This closes the front of a small rover's body, keeps out blown sand and takes light instruments that students add later with M3 screws, in places not yet known, and cables up to 11 mm thick. Measure x from the centreline and z up from the sill's screw line. M4 threads wait at x = 0 and ±74 on z = 0, at ±123 on z = 82 and at ±99 on z = 165.5; a knock on the mast can load either of the last two by 350 N, up or down. The side panels' inner faces are at ±133, and they stand 2 mm ahead of the sill. The belly pan closes the bottom at z = -6, with upstands to z = 7 from x = 18.5 to 55.5 and from 92.5 to 132.7 on each side. The lid rests at z = 173, and its 151.4 mm wide lip hangs to 159.3. One is needed a year.

Everything lies in one plane and only one is made, so this is a flat laser-cut blank of 5052, anodised gold, with no bends. At 2 mm it finishes flush with the side panels. The 350 N at a top screw presses on 4 × 2 mm of sheet, 44 MPa, which is light.

The outline follows the side panels, the pan and the lid's lip with 0.3 mm of air. Notches in the lower edge let the pan's upstands through, and the tabs between them reach the sill screws. A 152 mm wide pocket, 14 deep, takes the lid's lip, so the joint is covered from above. The screw holes are 4.5 mm.

Since the instruments aren't known, I cut 28 holes of 2.5 mm across the face. That is the core size for M3, so each can be tapped when it is wanted. Five openings of 4 to 16 mm near the middle pass cables. Holes not in use need tape against blown sand. Each cable needs a close rubber grommet, as the bare edge of the sheet would chafe it and sand would blow in beside it. A 12 mm opening would leave only 0.5 mm round an 11 mm cable, too little for a grommet, so the largest is 16 mm, which leaves 2.5 mm for the rubber. It lies at x = -16, where a grommet with a 22 mm rim clears the 4 mm hole beside it by 2.6 mm.

The model, in CadQuery:

```python
"""Front panel.

x runs from the centreline; z = 0 lies 25 mm above the sill's screw line. The outer face is at y = -218 and looks toward -y.
"""

import cadquery as cq

BOTH = (-1, 1)
CLEARANCE = {4: 4.5}  # ISO 273 medium
GAP = 0.3  # between cut, bent or printed pieces
SHEET = 2
HALF_W, HALF_L = 135, 218
TOP_Z = 150
IN_W, RIM_Z = HALF_W - SHEET, TOP_Z - SHEET
SILL_Z = -25
FINGER_PITCH, SEAM_Z, FINGER_Z = 37, -31, -18
POST = 20
POST_FRONT_Z = 57
BLOCK_T = 15
BLOCK_Z = RIM_Z - BLOCK_T / 2
BLOCK_FRONT_HOLE = 34
LIP_W = 152
LIP_Z = 134
SPARE_D, SPARE_COLUMNS, SPARE_ROWS = 2.5, (42, 80), (11, 36, 62, 83, 108)
SPARE_PAIR_COLUMNS, SPARE_PAIR_ROWS = (6, 106), (84, 121)
SPARE_PORTS = [(0, 91, 6), (-16, 49, 16), (10, 50, 6), (-2, 42, 4), (8, 42, 4)]  # x, z, diameter; the largest takes an 11 mm cable in a grommet with a 22 mm rim

END_SILL_SCREWS = [(k * FINGER_PITCH, SILL_Z) for k in (-2, 0, 2)]
END_POST_SCREWS = [(s * (IN_W - POST / 2), POST_FRONT_Z) for s in BOTH]
END_TOP_SCREWS = [(s * (IN_W - BLOCK_FRONT_HOLE), BLOCK_Z) for s in BOTH]


def end_panel():
    bottom, notch = SEAM_Z + GAP, FINGER_Z + GAP
    half = [
        # for the belly pan's fingers
        (0.5 * FINGER_PITCH - GAP, bottom),
        (0.5 * FINGER_PITCH - GAP, notch),
        (1.5 * FINGER_PITCH + GAP, notch),
        (1.5 * FINGER_PITCH + GAP, bottom),
        (2.5 * FINGER_PITCH - GAP, bottom),
        (2.5 * FINGER_PITCH - GAP, notch),
        (IN_W - GAP, notch),
        (IN_W - GAP, RIM_Z),
        # for the lid's lip
        (LIP_W / 2, RIM_Z),
        (LIP_W / 2, LIP_Z),
    ]
    return (
        cq.Workplane("XZ", origin=(0, -HALF_L, 0))
        .polyline(half + [(-x, z) for x, z in reversed(half)])
        .close()
        .extrude(-SHEET)
        .pushPoints(END_SILL_SCREWS + END_POST_SCREWS + END_TOP_SCREWS)
        .hole(CLEARANCE[4])
    )


panel = end_panel()
for columns, rows in ((SPARE_COLUMNS, SPARE_ROWS), (SPARE_PAIR_COLUMNS, SPARE_PAIR_ROWS)):  # fixings for instruments
    panel = panel.pushPoints([(s * x, z) for x in columns for z in rows for s in BOTH]).hole(SPARE_D)
for x, z, d in SPARE_PORTS:
    panel = panel.pushPoints([(x, z)]).hole(d)

result = panel
```
